To stop liquid slipping over its vanes, a 140 mm pump impeller needs a front half that also leads 380 L/min into its eye, at 5,600 rpm, clockwise from the front, in spray liquid up to 60 °C. Forwards from the hub's rear face, the rear half, a disc of PA6-GF30, has six vanes whose tops lie at 20.5 mm at the rim and 27.5 mm at 23.5 mm radius; each carries a tongue 1.9 mm wide and 1.1 high, on an arc through radii of 30, 49 and 67.5 mm swept back by 0, 48 and 82°, and at the middle point a 2.4 mm peg that reaches 26 mm. The casing leaves room to 25.5 mm at 68 mm radius and 51 mm at the nose, which runs 0.25 mm a side inside a ring's 53.1 mm bore at 36 to 51 mm; 4,000 are needed a year.

The shroud is injection moulded in PA6-GF30, the disc's own material, so that ultrasound can weld the two. Spinning stress is only about 1,360 × 41² = 2.3 MPa at any thickness. The 3 mm skin stays at least 1.7 mm clear of the casing near the rim.

Six grooves take the vanes' tongues. They are 1.6 mm wide, 0.3 mm tighter than the tongues, so the flanks melt as the halves are pressed together. They are also 0.2 mm deeper than the tongues. That space, 0.2 × 1.6 = 0.32 mm², takes nearly all of the 0.3 × 1.1 = 0.33 mm² that melts. Six 2.5 mm holes slip over the pegs and line the halves up first.

The nose is moulded 0.4 mm a side oversize and turned after welding, to measure 52.6 mm once swollen with water, because a 0.25 mm gap leaves little for welding errors. Its tip is tapered to enter the ring. The bore, 46.4 mm at its narrowest, takes 380 L/min at 3.7 m/s.

The part in build123d (millimetres):

```python
"""Impeller shroud. z = 0 is the hub's rear face, and forwards is -Z."""

from math import cos, radians, sin
from build123d import *

RING_Z = -51
RING_LEAD = 0.8
IMPELLER_R, EYE_R, SKIN, DISC_Z, TIP_Z, EYE_Z = 70, 23.5, 3, -13.5, -20.5, -27.5
VANES = 6
VANE = [(30, 0), (49, -48), (67.5, -82)]
PEG_D = 2.4
BAND_D, BAND_Z, BAND_END, BAND_STOCK = 52.6, RING_Z + 1, -34, 0.4  # the shroud's band runs in the wear ring, and is turned true after welding
WELD_GROOVE = (1.6, 1.3)


def polar(r, angle):
    return r * cos(radians(angle)), r * sin(radians(angle))


def outline(*corners):
    """A face through (x, y) or (x, y, corner radius)."""
    with BuildSketch() as s:
        Polygon(*[c[:2] for c in corners], align=None)
        for x, y, r in (c for c in corners if len(c) == 3):
            fillet(s.vertices().sort_by_distance((x, y, 0))[0], r)
    return s.sketch


def turned(*corners):
    """A round body from its half section in (radius, z)."""
    with BuildPart() as p:
        with BuildSketch(Plane.XZ):
            add(outline(*corners))
        revolve(axis=Axis.Z)
    return p.part


def solid(*corners):
    """The same, filled to the axis."""
    return turned((0, corners[0][1]), *corners, (0, corners[-1][1]))


def vanes(width, rise=0, taper=0):
    """Curved walls from the disc to that much beyond the shroud's inside."""
    with BuildPart() as p:
        with BuildSketch(Plane.XY.offset(DISC_Z)):
            with BuildLine(mode=Mode.PRIVATE) as arc:
                ThreePointArc(*[polar(*v) for v in VANE])
            with PolarLocations(0, VANES):
                SlotArc(arc.wire(), width)
        extrude(amount=EYE_Z - rise - DISC_Z, taper=taper)
        add(solid((EYE_R, EYE_Z - rise), (IMPELLER_R, TIP_Z - rise), (IMPELLER_R, 0)), mode=Mode.INTERSECT)
    return p.part


SHROUD_IN = [(EYE_R - 0.3, BAND_Z), (EYE_R, EYE_Z, 4.5), (IMPELLER_R, TIP_Z)]
BAND = [(BAND_D / 2 - RING_LEAD, BAND_Z), (BAND_D / 2, BAND_Z + 1.2), (BAND_D / 2, BAND_END)]
moulded = False

with BuildPart() as p:
    r = BAND_D / 2 + BAND_STOCK
    add(turned(*SHROUD_IN, (IMPELLER_R, TIP_Z - SKIN), (r + 0.2, EYE_Z - 2.6, 1.5), (r, BAND_Z)))
    if not moulded:
        add(turned(*BAND, (r + 1, BAND_END), (r + 1, BAND_Z)), mode=Mode.SUBTRACT)
    add(vanes(*WELD_GROOVE), mode=Mode.SUBTRACT)
    with PolarLocations(VANE[1][0], VANES, VANE[1][1]):
        Hole(PEG_D / 2 + 0.05)

result = p.part
```
